Thirty ribs a year, two per furnace, to support the lugs on which a heavy door frame hangs.

Each lug is a 12 mm steel plate that sticks out level from the frame's upright, a 60 mm square tube. Datum is the upright's side face and the lug's top. The hinge pin passes through the lug 75 out from the upright. On top sits its M8 bolt on a 24 mm washer, and a spanner must reach it.

The rib stands on the lug in front of the pin. The lug's front edge runs from 70 in front of the pin's axis, at the upright, to 40 in front at 86 out. That edge is the door's stop and must touch the casing before the rib does. Above the upper lug, the upright's tube ends after 45.

The pin pushes up on one lug with as much as 1,720 N. The frame is painted.

Bending of the lug at the upright is what the rib has to relieve, so it stands on edge across that joint. It is laser-cut from 6 mm S235 and welded to lug and upright.

At the upright it is 45 high, all that the tube offers above the upper lug. Carrying the full load by itself, it would see 1,720 × 75/2,025 = 64 N/mm² there.

Along the lug it is 86 long and so runs 11 past the pin's axis; a shorter rib would leave the last stretch before the pin to bend alone. The full height is kept for 42, then the top slopes down to a 10 mm toe, as the moment falls to nothing at the pin.

The plate is thin enough to stand 30 to 36 in front of the pin's axis. That leaves 18 beside the washer for a spanner, and keeps the rib's outer end about 4 behind the lug's stop edge.

The model, in CadQuery:

```python
"""Frame rib."""

import cadquery as cq

RIB_T = 6
FRAME_RIB = (86, 45, 10, 42, 10)


def rib(length, height, toe, top, corner):
    return (
        cq.Workplane("XY")
        .polyline([(0, 0), (length, 0), (length, toe), (top, height), (0, height)])
        .close()
        .extrude(RIB_T)
        .edges("|Z")
        .edges(cq.selectors.NearestToPointSelector((length, toe, RIB_T / 2)))
        .fillet(4)
        .edges("|Z")
        .edges(cq.selectors.NearestToPointSelector((top, height, RIB_T / 2)))
        .fillet(corner)
    )


result = rib(*FRAME_RIB)
```
